Needed: one bracket, 120 a year, that holds a magnet and a switch behind a reagent drawer. The magnet keeps the drawer shut, and the switch cuts the drives when it opens.

Datum: the closed drawer's rear wall and the top of the base pan. The steel wall spans 10 to 96 mm above the pan. The pan has two M5 threads, 32 mm apart, 28.5 mm behind the wall.

The pot magnet is 13 mm across and 4.5 high, with an M5 stud 8 mm long, and touches the wall. It pulls with 60 N at most. The switch is an M8 x 1 barrel, 30 mm long; its face must stand 1 mm from the wall and be adjustable. A slammed drawer meets the magnet and the slides' rear stops together. Reagent vapour is about.

An angle of 3 mm steel does it: a foot on the pan and an upright 4.5 mm behind the wall, which is the magnet's height. The upright is 61 mm high and 64 wide. Magnet and switch sit side by side, 46 mm above the pan, near the middle of the wall's height, with 21.5 mm between their edges.

The magnet's 60 N bends the upright above the foot: 60 x 43 = 2.6 N m on a section modulus of 96 mm³, or 27 MPa, well within DC01. How much of a slam reaches the bracket is to be tested.

The magnet's stud passes a 5.5 mm hole, and 3 mm of sheet leaves just enough stud for a full nut. The switch screws into an M8 x 1 thread in the sheet, so turning it sets the 1 mm gap and one nut locks it. Two 5.5 mm holes in the foot take the M5 screws.

It is laser cut, bent once, tapped and zinc plated. The zinc keeps off rust in damp air, but acid and alkali eat it, so in the reagents' vapour it only delays rust: the bracket is to be looked at whenever the analyzer is serviced, and replaced once it rusts.

The part in OpenSCAD (millimetres):

```openscad
// Catch bracket.
//
// y = 0 is the upright's front face, 4.5 behind the closed drawer's rear wall; z = 0 is the top of the pan.
// PAN_Z, FOOT_Z and CATCH_Z count from the floor.

$fn = 96;

CLEAR_5 = 5.5;
PAN_Z = 72;
PAN_T = 2;
FOOT_Z = PAN_Z + PAN_T;
CATCH_T = 3;
CATCH_H = 61;
CATCH_Z = 120;
CATCH_OFF = 16;
CATCH_SCREW_Y = 24;
eps = 0.01;

// Drills along +z from the origin, through a sheet of the given depth.
module drill(d, depth) {
    translate([0, 0, -eps])
        cylinder(d = d, h = depth + 2 * eps);
}

function arc(centre, r, from, to, steps = $fn / 4) =
    [for (i = [0:steps])
        let (a = from + (to - from) * i / steps)
        centre + r * [cos(a), sin(a)]];

// Section of an L-shaped sheet t thick, with its outer corner at the origin; the inside radius is t.
module bent(t, height, foot) {
    centre = [2 * t, 2 * t];
    polygon(concat(
        [[0, height]],
        arc(centre, 2 * t, 180, 270),
        [[foot, 0], [foot, t]],
        arc(centre, t, 270, 180),
        [[t, height]]
    ));
}

difference() {
    rotate([90, 0, 90])
        linear_extrude(height = 4 * CATCH_OFF, center = true)
            bent(CATCH_T, CATCH_H, CATCH_SCREW_Y + 12);

    for (s = [-1, 1])
        translate([s * CATCH_OFF, CATCH_SCREW_Y, 0])
            drill(CLEAR_5, CATCH_T);

    // magnet, switch
    for (hole = [[-1, CLEAR_5], [1, 8]])
        translate([hole[0] * CATCH_OFF, 0, CATCH_Z - FOOT_Z])
            rotate([-90, 0, 0])
                drill(hole[1], CATCH_T);
}
```
